- Free roller that carries the toe of a rolling toy foot, forwards and backwards, on hard floors with household dust.
- Turns on a fixed steel pin, 2 mm across, whose axis is 5 mm above the floor.
- Sits between two fixed faces, 14.4 mm apart, square to the pin.
- Comes out through an opening in the sole, 11.4 mm long in the direction of travel. The sole's underside is 2 mm above the floor.
- Worst load: the toy's whole weight on one roller, 4.7 N.
- 200,000 a year.

The axis height fixes the diameter at 10 mm, which leaves 2 mm showing under the sole. Acetal runs well on a steel pin, and the roller is injection moulded. The bore is 2.25 mm in the middle, for free running, and widens to 2.41 mm at the ends, for draft. So a new roller bears on the pin only near its middle. If 1 mm carries the load there, the pressure is 4.7 / (2 × 1) = 2.4 MPa, which acetal stands. As the bore beds in, more of its length carries and the pressure falls, so wear should be slow.

A solid roller would sink as it cools. I make it a hub and a rim, with walls of 1 to 1.4 mm, joined by a 2 mm web in the middle. The mould parts round that middle, and both ends draw freely.

The hub is 14 mm long between faces 14.4 mm apart. The rim stops 0.4 mm short of it at each end, so only the small hub rubs. The gate sits in a pocket 0.5 mm deep in the hub's end, where its stub can't touch the face.

The part in FreeCAD (millimetres):

```python
"""Roller, drawn upright: it turns about z, and the origin is its middle, which lies 5 mm above the floor in the foot."""

import math

import FreeCAD as App
import Part
from FreeCAD import Vector

DRAFT = 0.7
RUN = 0.25  # play on the diameter of a plain bearing
GATE_POCKET_D, GATE_SINK = 2.4, 0.5  # a pocket in a hub's end keeps the stub of its gate under the thrust face
ROLLER_GATE_X = 1.7
ROLLER_D = 10
ROLLER_L = 14
ROLLER_PIN = (2, 24)


def gate_pocket(x, face):
    r, height = GATE_POCKET_D / 2, 2 * GATE_SINK
    return Part.makeCone(r, r + height * math.tan(math.radians(DRAFT)), height, Vector(x, 0, face - GATE_SINK))


def make_roller():
    r, half, bore = ROLLER_D / 2, ROLLER_L / 2, (ROLLER_PIN[0] + RUN) / 2
    side = [(bore + 0.08, half), (bore + 1.1, half), (bore + 1.2, 1), (r - 1.4, 1), (r - 1.3, half - 0.4), (r - 0.4, half - 0.4), (r - 0.08, half - 0.8)]
    points = [(bore, 0), *side, (r, 0), *((x, -z) for x, z in reversed(side)), (bore, 0)]
    profile = Part.Face(Part.makePolygon([Vector(x, 0, z) for x, z in points]))
    roller = profile.revolve(Vector(0, 0, 0), Vector(0, 0, 1), 360)
    return roller.cut(gate_pocket(ROLLER_GATE_X, half))


result = make_roller()
Part.show(result)
```
